**Background:** In a breaker's spring mechanism one crossbar does three jobs: it spaces the side plates, anchors the opening spring and carries a rubber buffer.

**Requirements** (x from the middle between the plates, right positive)
- The plates' inner faces are at x = ±47.5 mm. Each has a countersunk hole for an M6 screw on the axis.
- The opening spring hooks on at x = -22 mm with 4 mm wire. It pulls down with up to 570 N and must not wander sideways.
- A polyurethane buffer, 24 mm outside, 10 mm bore and 30 mm long, sits against the right plate.
- A returning latch strikes the buffer between x = 19.5 and 39.5 mm. Estimate, to be tested: 3.8 J, squeezing it 2.7 mm.
- 10,000 operations, indoors, -25 to +40 °C.
- 1,500 pieces a year.

Three jobs on one axis make a stepped round bar, turned from C45 and nickel-plated. The M6 threads are cut into its ends.

The spring's hook lies in a groove 5 mm wide and 10 mm in diameter, between rims of 15 mm that keep the 4 mm wire in place. Taken as freely supported, the post bends there with 570 N x 25.5 x 69.5 / 95 = 10.6 N m. On a 10 mm section that is 108 MPa.

At the right the post steps down from 12 to 10.4 mm over 30 mm. The buffer's 10 mm bore is stretched over this seat, and the step and the plate hold it endways.

The latch's blow is the harder load. 2 x 3.8 J / 2.7 mm gives a peak of 2.8 kN, or about 330 MPa in the seat if the ends are counted as hinges. That is close to the yield of C45, so the endurance test must confirm it.

CAD program (CadQuery, mm):

```python
"""Rear post."""

import math
import cadquery as cq

LEAD_IN = 0.5  # chamfers on a shaft's end
TAP_DRILL = {3: 2.5, 4: 3.3, 5: 4.2, 6: 5, 8: 6.8, 25: 23.5}
BLIND_THREAD, DRILL_POINT = {4: (9, 11), 6: (14, 17), 8: (20, 24)}, 140  # depth of the thread and of the drilled hole, and the angle in which it ends
INNER = 47.5
POST_D = 12
BUFFER_SEAT = 10.4
OPENING_X = -22
HOOK_SEAT = 10
HOOK_W, HOOK_RIM = 5, (15, 2.5)  # a rim each side keeps a hook on its seat
LATCH_BUFFER = (24, 30)
LATCH_BUFFER_X = INNER - LATCH_BUFFER[1]


def tapped_hole(d, x):
    """A blind tapped hole that runs along +x from its mouth at x."""
    (threaded, drilled), core = BLIND_THREAD[d], TAP_DRILL[d] / 2
    point = drilled + core / math.tan(math.radians(DRILL_POINT / 2))
    return (
        cq.Workplane("XY", origin=(x, 0, 0))
        .polyline([(0, 0), (0, d / 2), (threaded, d / 2), (threaded, core), (drilled, core), (point, 0)])
        .close()
        .revolve(360, (0, 0, 0), (1, 0, 0))
    )


def stepped(start, *steps):
    """A turned piece on the x axis; a step is its diameter and the x at which it ends."""
    corners, x = [(start, 0)], start
    for d, end in steps:
        corners += [(x, d / 2), (end, d / 2)]
        x = end
    corners.append((x, 0))
    return cq.Workplane("XY").polyline(corners).close().revolve(360, (0, 0, 0), (1, 0, 0))


aside = HOOK_W / 2 + HOOK_RIM[1]
post = stepped(
    -INNER,
    (POST_D, OPENING_X - aside),
    (HOOK_RIM[0], OPENING_X - HOOK_W / 2),
    (HOOK_SEAT, OPENING_X + HOOK_W / 2),
    (HOOK_RIM[0], OPENING_X + aside),
    (POST_D, LATCH_BUFFER_X),
    (BUFFER_SEAT, INNER),
)
post = post.faces("<X or >X").edges().chamfer(LEAD_IN)

end_hole = tapped_hole(6, -INNER)
result = post.cut(end_hole).cut(end_hole.mirror("YZ"))
```
